This is the rear leg and upright of a rollator's side frame; a handle post slides in its top. Datum: rear axle centre.

- 8 mm axle across it. From there it rises forwards at 48.5°.
- Top end 247 mm forward and 578 mm up, leaning back 2.5°.
- Post bushes 19.6 × 35.6 mm outside slide inside, down to 235 mm below the top. Fixed ones, 19.9 × 35.9 mm outside, fill the top 35 mm.
- A collar fits over the top, its bore narrowing from 25.4 × 41.4 mm at the mouth to 24.4 × 40.4 mm at the leg's end. Its two M4 thread-cutting screws enter one side 14 and 31 mm down, 4 mm behind the centreline.
- 6 mm lock pin from behind, 41 mm down.
- A 6 mm thick brake arm passes through the front between 75 and 110 mm along from the axle. A 3.5 mm screw enters the front at 130 mm.
- Aluminium frame tubes join the front, 236 mm above the axle and about 120 mm below the top.
- Load: 71 N·m from the handle, bending fore and aft.
- Outdoor use; 120,000 a year, the same piece left and right.

The bushes and collar leave room for a 24 × 40 mm rectangular tube with 8 mm corners and 2 mm walls, its depth lying in the direction of bending. Its section modulus is about 2,030 mm³, so 71 N·m gives 35 MPa in the full section.

I use extruded 6061-T4, bent and welded to its neighbours in that softer state, then aged to T6 and powder coated. The mouth is plugged for coating, as the fixed bushes have only 0.05 mm a side. One 44° bend joins the two runs. Its 120 mm radius is three times the tube's depth, which keeps the walls from buckling. The straight above it is 236 mm long, so the bushes never reach the curve. A copper mandrel in the upright during welding keeps the bore true.

Openings cut only the walls they need. The lock hole is 6.2 mm in the rear wall, and the collar's 3.3 mm thread holes are in one side. The brake slot, 7 mm wide and 36 mm long, is in the front wall. Only the 8.2 mm axle hole goes right through. The foot runs 18 mm past the axle.

CAD program (CadQuery, mm):

```python
"""Leg. The origin is on the ground, 95 mm below the rear axle's centre; y points forward and z up."""

from math import cos, radians, sin, tan

import cadquery as cq

WALL = 2
LEG = (24, 40, 8)
LEG_SLOPE, LEAN, LEG_BEND_R = 48.5, 2.5, 120
LEG_TOE, LEG_RUN, UPRIGHT = 18, 392, 285
REAR_D = 190
LOCK_Z = -41
LOCK_D = 6
COLLAR_SCREWS = [(-4, -14), (-4, -31)]
PLUG_Z, PLUG_H = 124, 12  # lower end and height of a plug inside, held by the 3.5 mm screw
SLOT_W, SLOT_Z, SLOT_DEEP = 7, (78, 107), 4  # in the leg's front wall
LEG_TURN = 90 + LEAN - LEG_SLOPE
LEG_CUT = LEG_BEND_R * tan(radians(LEG_TURN / 2))
FOOT = cq.Location((0, 0, REAR_D / 2), (LEG_SLOPE - 90, 0, 0))
TOP = FOOT * cq.Location((0, 0, LEG_RUN), (LEG_TURN, 0, 0)) * cq.Location((0, 0, UPRIGHT))


def heading(angle):
    """A unit direction as seen from the right."""
    return cq.Vector(cos(radians(angle)), sin(radians(angle)))


LEG_START = heading(LEG_SLOPE) * -LEG_TOE + cq.Vector(0, REAR_D / 2)
LEG_PATH = (
    cq.Workplane("YZ")
    .moveTo(LEG_START.x, LEG_START.y)
    .polarLine(LEG_TOE + LEG_RUN - LEG_CUT, LEG_SLOPE)
    .tangentArcPoint((heading(LEG_SLOPE) + heading(90 + LEAN)) * LEG_CUT)
    .polarLine(UPRIGHT - LEG_CUT, 90 + LEAN)
    .wire()
    .val()
)


def bent(across, deep, corner):
    """A rounded rectangle swept along the leg's path."""
    way = heading(LEG_SLOPE)
    start = cq.Plane(origin=(0, LEG_START.x, LEG_START.y), xDir=(1, 0, 0), normal=(0, way.x, way.y))
    section = cq.Sketch().rect(across, deep).vertices().fillet(corner)
    return cq.Workplane(start).placeSketch(section).sweep(LEG_PATH)


def rod(d, deep, point, way):
    """A drill that starts 1 above the point and goes deep along way."""
    way = cq.Vector(*way)
    return cq.Solid.makeCylinder(d / 2, deep + 1, cq.Vector(*point) - way, way)


LEG_HOLES = [  # place, point, way, diameter, depth
    (FOOT, (LEG[0] / 2, 0, 0), (-1, 0, 0), 8.2, LEG[0] + 1),
    (TOP, (0, -LEG[1] / 2, LOCK_Z), (0, 1, 0), LOCK_D + 0.2, 5),
    *[(TOP, (LEG[0] / 2, y, z), (-1, 0, 0), 3.3, 5) for y, z in COLLAR_SCREWS],
    (FOOT, (0, LEG[1] / 2, PLUG_Z + PLUG_H / 2), (0, -1, 0), 3.7, 5),
]

leg = bent(*LEG).cut(bent(LEG[0] - 2 * WALL, LEG[1] - 2 * WALL, LEG[2] - WALL))
for place, point, way, d, deep in LEG_HOLES:
    leg = leg.cut(cq.Workplane(obj=rod(d, deep, point, way).moved(place)))

slot = (
    cq.Workplane("ZX", origin=(0, LEG[1] / 2, 0))
    .center(sum(SLOT_Z) / 2, 0)
    .slot2D(SLOT_Z[1] - SLOT_Z[0] + SLOT_W, SLOT_W)
    .extrude(-SLOT_DEEP)
)
leg = leg.cut(cq.Workplane(obj=slot.val().moved(FOOT)))

result = leg
```
